This partition separates the electronics in the front of a benchtop wafer handler from the open space where the cassette moves; 40 are needed a year. Take the left wall's inner face and the floor as datum: the right wall's inner face is at 422 mm and the lid's top at 290 mm. The lid lies in front of the partition, and its rear edge, turned down 12 mm, touches the partition's front face. Two posts stand in front, with M4 threads at x = 16 and 406, each at 49 and 214 mm up. An M8 screw passes at (407, 143.5), two M4 screws at (398, 268) and (416, 268), and an M4 earth screw sits at (82.5, 10), with its lug on the back face. Cables cross at (44.5, 26) and (376.5, 26) through grommets that need 20 mm holes. The left wall is held by two M4 screws from outside, 14 mm behind the partition's front face, 84 and 254 mm up. Hands reach its edges when cassettes are changed.

A flat wall with one fixing edge is a job for sheet. I take 1.5 mm 5052, which bends without cracking, laser cut with one bend and then anodised black. The oxide insulates, so a circle of 12 mm round the earth screw's hole is masked on the back face, where the lug needs bare metal.

The sheet is 421 mm wide and 288 mm high, so it stays 1 mm short of the right wall and 2 mm below the lid's top. On the left it turns back in a 22 mm flange that lies against the wall. The wall's screws come from outside, where nobody can hold a nut, so the flange has two 5.4 mm holes for M4 clinch nuts.

The posts' screws get 4.5 mm holes and the M8 screw a 9 mm one. The M8 and the upper M4 screws clamp the sheet between the right post and what lies behind it, which stiffens the right side at no cost. Outer edges are broken by 0.25 mm on both faces, because a hand can meet them.

CAD program (CadQuery, mm):

```python
"""Bulkhead.

x = 0 is the left wall's outer face, 1.5 left of the brief's datum; y = 0 is the sheet's front face; z = 0 is the bench, 26 below the floor.
"""

import cadquery as cq

BOTH = (-1, 1)
SKIN = 1.5
BEND = 2
EDGE_BREAK = 0.25  # on the outer cut edges, which are brushed before the sheet is anodised
COVER_PLAY = 1  # room between the side walls and the posts, and at the sheet's right edge
WIDTH = 425
SKIRT = 14.5
SILL = 186
INSIDE = WIDTH - SKIN  # inner face of the right wall: in by SKIN, not SKIRT, as the sheet's right edge is at 422.5
BASE_Z = SKIRT + SKIN
BASE_T = 10
FLOOR = BASE_Z + BASE_T
FRONT_POST_W = 30
FRONT_POSTS = (SKIN + COVER_PLAY + FRONT_POST_W / 2, INSIDE - COVER_PLAY - FRONT_POST_W / 2)
PROFILE = 30
SILL_AT = (INSIDE - PROFILE / 2, SILL - SKIN - PROFILE / 2)
BULKHEAD_TOP, BULKHEAD_FLANGE = 314, 22
GROMMETS = [(46, 52), (378, 52)]
GROMMET_HOLE = 20
MAPPER_Z = 290
MAPPER_T = 8
MAPPER_HOLES = 9
BULKHEAD_EARTH_AT = (84, 36)
CLEARANCE = {4: 4.5, 8: 9}
CLINCH_SHANK = 5.4

BULKHEAD_SCREWS = [(x, z) for x in FRONT_POSTS for z in (75, 240)]
MAPPER_SCREWS = [(SILL_AT[0] + s * MAPPER_HOLES, MAPPER_Z + MAPPER_T / 2) for s in BOTH]
BULKHEAD_NUTS = [(14, z) for z in (110, 280)]

right_edge = INSIDE - COVER_PLAY

# bent sheet
wall = (
    cq.Workplane("XY", origin=(0, 0, FLOOR))
    .moveTo(SKIN, BULKHEAD_FLANGE)
    .lineTo(SKIN, BEND + SKIN)
    .tangentArcPoint((BEND + SKIN, -BEND - SKIN))
    .lineTo(right_edge, 0)
    .lineTo(right_edge, SKIN)
    .lineTo(2 * SKIN + BEND, SKIN)
    .tangentArcPoint((-BEND, BEND))
    .lineTo(2 * SKIN, BULKHEAD_FLANGE)
    .close()
    .extrude(BULKHEAD_TOP - FLOOR)
)

# Breaks the sheet's cut edges on both faces. Round holes stay square.
wall = (
    wall.faces("<Z or >Z or >X or >Y")
    .edges()
    .filter(lambda e: e.Length() > SKIN + EDGE_BREAK)
    .chamfer(EDGE_BREAK)
)

# holes through the front
wall = (
    wall.copyWorkplane(cq.Workplane("XZ"))
    .pushPoints(GROMMETS)
    .circle(GROMMET_HOLE / 2)
    .cutBlind(-SKIN)
    .pushPoints([*BULKHEAD_SCREWS, *MAPPER_SCREWS, BULKHEAD_EARTH_AT])
    .circle(CLEARANCE[4] / 2)
    .cutBlind(-SKIN)
    .pushPoints([SILL_AT])
    .circle(CLEARANCE[8] / 2)
    .cutBlind(-SKIN)
)

# clinch nut holes through the flange
wall = (
    wall.copyWorkplane(cq.Workplane("YZ", origin=(SKIN, 0, 0)))
    .pushPoints(BULKHEAD_NUTS)
    .circle(CLINCH_SHANK / 2)
    .cutBlind(SKIN)
)

result = wall
```
